Where a robot's cable conduit leaves the turret, a cover has to close the 46 mm cast opening and hold the conduit's fitting. The turret offers a flat round seat 81 mm across, with four M5 threads on a 66 mm circle at 45° to the vertical; the fitting has an M36 × 1.5 thread 5 mm long and a 48 mm collar that sits on the cover's outer face. The conduit bends each time the arm moves and may tug at the fitting with 100 N, dust must stay out, and the yearly need is 400.

The opening is round and so is the fitting, so a turned disc suits both. It is 80 mm across, just inside the machined seat, and 5 mm thick, which gives the fitting's 5 mm thread its full length. That is a little over three turns of M36, ample for a 100 N tug.

I make it of 6061 aluminium, which turns and taps quickly and takes the same paint as the casting. The centre is bored 34.5 mm and tapped through.

Four 5.5 mm holes on the 66 mm circle match the turret. There the M5 heads clear the fitting's collar by nearly 5 mm, so a key reaches them with the fitting in place, and about 4 mm of metal is left outside each hole.

CAD program (OpenSCAD, mm):

```openscad
// Gland plate.

$fn = 192;

LEAD = 0.5;  // lead-in chamfer
CLEAR = 5.5;
GLAND_PLATE = [80, 5];
GLAND_PCD = 66;
GLAND_M = 36;
eps = 0.01;

module disc(d, h, lead = LEAD) {
    r = d / 2;
    rotate_extrude()
        polygon([[0, 0], [r - lead, 0], [r, lead], [r, h - lead], [r - lead, h], [0, h]]);
}

module hole(d, depth) {
    translate([0, 0, -eps])
        cylinder(d = d, h = depth + 2 * eps);
}

difference() {
    disc(GLAND_PLATE[0], GLAND_PLATE[1]);

    // screws
    for (a = [45 : 90 : 315])
        rotate([0, 0, a])
            translate([GLAND_PCD / 2, 0, 0])
                hole(CLEAR, GLAND_PLATE[1]);

    // conduit gland
    hole(GLAND_M, GLAND_PLATE[1]);
}
```
